The middle section of a three-part digging arm is a welded box. Two of these plates form its sides, 96 mm apart inside.

Datum: the pivot to the boom; x runs back along the arm, y up.
- All pins are 25 mm: boom pivot at (0, 0), dipper pivot at (-1218, 0), lifting cylinder at (-274, -74), dipper cylinder at (-462, -74).
- A ring 60 mm across and 5 mm thick is welded outside each hole and shares the pin's load.
- The lifting cylinder pushes with up to 18.8 kN and bends the pair with up to 5.3 kN m near its pin.
- The plate's weight counts against the load at full reach.
- Outdoor work with mud and knocks.
- Needed: 80 a year.

Weight far out on the arm costs payload, so the steel goes where the bending is. The plate is 232 mm deep at the lifting cylinder's pin and tapers to 104 mm at the dipper's pivot.

At 5 mm thick, the pair has a second moment of about 9.05 million mm⁴ through that pin's hole. With 5.3 kN m and 125 mm to the edge, the stress is about 73 MPa, without counting the webs and rings.

The pins alone would want thicker plate. With the welded ring each hole is 10 mm long, and 9.4 kN presses on it with 38 MPa, so the rest can stay thin. The lower edge drops into a belly round both cylinder pins and steps up again beyond them, toward the dipper.

S355 is laser cut in one piece about 1.3 m long. The four holes are cut at 24 mm, as the model shows them finished, and are reamed in line to 25 mm once the box is welded. Then it is powder coated with the holes plugged, because a coat inside them would keep the pins out.

The model, in build123d:

```python
"""Arm cheek."""

import math
from build123d import *

PIN_D = 25
ARM_L = 1218
ARM_LIFT = (-274, -74)
ARM_ANCHOR = (-462, -74)
ARM_T = 5
ARM_OUTLINE = [(-1268, 28, 20), (-1238, 56, 20), (-385, 136, 250), (56, 44, 6), (56, -35, 6), (-274, -120, 60), (-494, -120, 30), (-551, -51, 15), (-1262, -46, 30)]
ARM_PINS = [(0, 0), (-ARM_L, 0), ARM_LIFT, ARM_ANCHOR]


def outline(corners):
    """A face inside corners (x, y) or (x, y, radius)."""
    with BuildSketch() as face:
        points = [c[:2] for c in corners]
        area = sum(a[0] * b[1] - b[0] * a[1] for a, b in zip(points, points[1:] + points[:1]))
        Polygon(*(points if area > 0 else points[::-1]), align=None)
        for x, y, radius in (c for c in corners if len(c) == 3):
            fillet(min(face.vertices(), key=lambda v: math.hypot(v.X - x, v.Y - y)), radius)
    return face.sketch


with BuildPart() as cheek:
    with BuildSketch():
        add(outline(ARM_OUTLINE))
        with Locations(*ARM_PINS):
            Circle(PIN_D / 2, mode=Mode.SUBTRACT)
    extrude(amount=ARM_T)

result = cheek.part
```
